Over the left front wheel of our mower sits a cast spring bracket, and from it we want a see-through guard reaching out over the wheel.

Coordinates belong to the bracket: origin on the spring's axis at its flat top face, x outward, y rearward along the face, z square to it. The face leans forward by 18 degrees. It has two M4 threads at x −9, y ±23. A round collar, 33 mm across at its foot, stands on the origin and carries a grip up to z 26. A body panel begins at x −40.

The wheel turns about a line parallel to x at y −30, z −86. Its radius is 85 and it spans x 45 to 111. It rocks up with its axle by 6 degrees: its middle can rise 18 mm, mostly along z, while its top tips 7 mm toward the bracket. Its tread is two rows of rollers, rounded across to a radius of 15.5 mm; the inner row, centred on x 61, rises only 16 mm. The wheel must never touch.

Loads are light: twigs, thrown grass, a careless hand. Sun and rain all season. 50,000 a year.

A clear guard that gets knocked by branches and hands points to polycarbonate, injection moulded because the skin is curved both ways. Sunlight yellows the plain material and makes it brittle, so it must be a UV-stabilised grade.

The part has two zones. A flat frame, 2 mm thick, lies on the bracket and wraps round the collar with about 1 mm of air. From it a 2.2 mm skin sweeps outward over the wheel. It climbs to about 17 mm above the bracket's face near the front and falls away to the rear, following the wheel's curve. With the wheel fully raised I reckon about 2 mm remains, so this gap needs checking on first parts.

Both screws pass through round pads that thicken the frame to 4 mm, with 4.5 mm holes. A low rail along the front edge brings the frame to 5.5 mm there and stiffens the long arm that runs inward past the collar. The skin stops at x 78, so it covers the inner part of the wheel only.

CAD program (CadQuery, mm):

```python
"""Left fender."""

import cadquery as cq

FENDER_SCREWS = [(-9, -23), (-9, 23)]
FENDER = [(22, -27), (42, -21, 15), (68, 3, 10), (78, 54, 2), (40, 42, 20), (22, 24)]
FENDER_ROOT, FENDER_X, FENDER_Y = 23, range(8, 93, 14), range(-36, 65, 25)
FENDER_ROWS = [(-8, 1, 11, 17, 19, 19, 18), (-8, 2, 12, 17, 18, 17, 15), (-7, 2, 10, 13, 13, 11, 8), (-9, -2, 2, 1, -2, -6, -10), (-18, -16, -17, -20, -24, -30, -36)]


def prism(corners, z0, z1):
    """An outline of straights and corner radii, drawn out from z0 to z1."""
    body = cq.Workplane("XY", origin=(0, 0, z0)).polyline([c[:2] for c in corners]).close().extrude(z1 - z0)
    for x, y, *radius in corners:
        if radius:
            body = body.edges(cq.selectors.NearestToPointSelector((x, y, (z0 + z1) / 2))).fillet(radius[0])
    return body


def under_surface(rows):
    """The solid under a smooth surface through rows of points."""
    sections = []
    for row in rows:
        a, b = cq.Vector(row[0]), cq.Vector(row[-1])
        corners = [b, b - cq.Vector(0, 0, 200), a - cq.Vector(0, 0, 200), a]
        top = cq.Edge.makeSpline([cq.Vector(p) for p in row], parameters=list(range(len(row))))
        sections.append(cq.Wire.assembleEdges([top, *(cq.Edge.makeLine(p, q) for p, q in zip(corners, corners[1:]))]))
    return cq.Solid.makeLoft(sections)


def fender_form(drop):
    return under_surface([[(x, y, z - drop) for x, z in zip(FENDER_X, row)] for y, row in zip(FENDER_Y, FENDER_ROWS)])


frame = [(-36, -53, 2), (FENDER_ROOT, -27), (FENDER_ROOT, 24), (-6, 33, 5), (-17, 27, 4), (-14, 17, 2), (6, 18.5, 10), (18, 7, 10), (18, -7, 10), (6, -18.5, 10), (-14, -17, 3), (-18, -30, 4), (-36, -42, 2)]

# the rail along its front edge
rail = (
    cq.Workplane("XY", origin=(0, 0, 1))
    .polyline([(-33, -51.5), (FENDER_ROOT - 1, -27.2), (FENDER_ROOT - 2.2, -24.6), (-34.2, -48.9)])
    .close()
    .extrude(4.5, taper=4)
)
bosses = cq.Workplane("XY", origin=(0, 0, 1)).pushPoints(FENDER_SCREWS).circle(10 / 2).extrude(3, taper=5)
holes = cq.Workplane("XY", origin=(0, 0, -1)).pushPoints(FENDER_SCREWS).circle(4.5 / 2).extrude(6)

fender = (
    cq.Workplane(obj=fender_form(0).cut(fender_form(2.2)))
    .intersect(prism(FENDER, -40, 30))
    .cut(cq.Workplane("XY").box(24, 80, 10).translate((12, 0, -5)))
    .union(prism(frame, 0, 2))
    .union(rail)
    .union(bosses)
    .cut(holes)
)

result = fender
```
